Two of these lines run inside each heater stem, one for argon and one for suction, which makes 400 a year. Each starts in an aluminium platen at up to 480 °C, in a socket 8.15 mm across and 6 deep whose floor is zero, and ends at 260 mm in a smooth 8.1 mm port of a cooled hub, at about 100 °C. On the way it passes an 8.6 mm hole between 210 and 236 mm. Pressure inside goes down to 0.01 mbar with room air outside, so both ends must be gas-tight, but the hub end has to pull out by hand.

At the hot end only a metal joint will do, so the tube is 6061, which brazes into the platen. The cool end can take a rubber seal and pull out.

Stock tube of 8 × 4 mm fits the socket with 0.15 mm for braze and needs turning only at the hub end. There a groove 2.1 mm wide with a 5.85 mm root holds an O-ring of 1.5 mm cord. In the 8.1 mm port the ring has 1.125 mm, a squeeze of about 25%. A 3 mm nose in front of the groove guides the tube in, with a 0.5 mm chamfer. Under the groove 0.9 mm of wall remains, ample for 1 bar.

The model, in OpenSCAD:

```openscad
// Gas tube.

$fn = 96;

edge = 0.5;
tube_d = 8;
tube_bore = 4;
tube_l = 260;
// groove after ISO 3601-2, 24 % of squeeze in the hub's ports of 8.1
spigot_root = 5.85;
spigot_groove = 2.1;
spigot_nose = 3;
eps = 0.01;

module tube_profile() {
    difference() {
        polygon([
            [tube_bore / 2, 0],
            [tube_d / 2, 0],
            [tube_d / 2, tube_l - edge],
            [tube_d / 2 - edge, tube_l],
            [tube_bore / 2, tube_l]
        ]);
        translate([spigot_root / 2, tube_l - spigot_nose - spigot_groove])
            square([(tube_d - spigot_root) / 2 + eps, spigot_groove]);
    }
}

rotate_extrude()
    tube_profile();
```
